The drive motor's lead ends in a round panel socket, which needs a firm place at the rear of the robot where a fitter can plug in the cabinet's cable.

Mount it on the flat inner side of the drive block. From that side's rear edge (forward positive) and the table:
- two M3 threads, 5.5 mm deep, lie 8 mm forward, at heights 16 and 36;
- a bearing cap of 44 mm diameter stands 3 mm proud, centred 40 mm forward at height 26.

The socket has an M16 thread and a 19 mm hexagon nut. It points outward behind the block, and its plug is up to 20 mm thick. Allow 35 mm behind the block at most. Plugging in pushes with up to 100 N, away from the block's face. Dry indoor use. 200 a year.

A flat strip does this job: it is screwed to the block's side and runs out past its rear edge. I cut it by laser from 2 mm 5052-H32, 46 × 32 mm, and anodise it black. No bend is needed, because the socket already faces the right way.

The strip overlaps the block by 14 mm, which keeps its front edge 4 mm clear of the bearing cap. It reaches 32 mm behind the block.

The 16.3 mm socket hole is centred 18 mm behind the block. A 20 mm plug then has 8 mm to the block's rear face, and the nut can be turned.

A push of 100 N lifts the strip off the block's edge and bends it most at the screws, with 100 × 26 = 2,600 N mm. Less the two holes, the section is 25.2 × 2 mm, which gives about 155 MPa, still below this alloy's yield of about 190 MPa. The two screws each feel about 270 N, as the strip levers on its front edge.

The model, in OpenSCAD:

```openscad
// Motor socket plate, drawn lying flat.
//
// x runs rearward, with the drive block's rear edge at x = 730; y is the height above the table; z = 0 is the face on the block's side.

$fn = 96;
eps = 0.01;

CLEARANCE_3 = 3.4;
MOTOR_SOCKET_D = 16;
SOCKET_PLAY = 0.3;
X_CAP_T = 8;
X_BODY_L = 642;
X_BLOCK_L = 80;
X_REAR = X_CAP_T + X_BODY_L;
X_END = X_REAR + X_BLOCK_L;
SHAFT_Z = 26;
SHEET_T = 2;

function pair(half, middle = 0) = [middle - half, middle + half];

line = [X_END - 14, X_END + 32];
span = pair(16, SHAFT_Z);

module drilled(d, depth, points) {
    for (p = points)
        translate([p[0], p[1], -eps])
            cylinder(d = d, h = depth + 2 * eps);
}

// on the left drive block's inner face
difference() {
    translate([line[0], span[0], 0])
        cube([line[1] - line[0], span[1] - span[0], SHEET_T]);

    // block
    drilled(CLEARANCE_3, SHEET_T, [for (y = pair(10, SHAFT_Z)) [X_END - 8, y]]);

    // motors
    drilled(MOTOR_SOCKET_D + SOCKET_PLAY, SHEET_T, [[X_END + 18, SHAFT_Z]]);
}
```
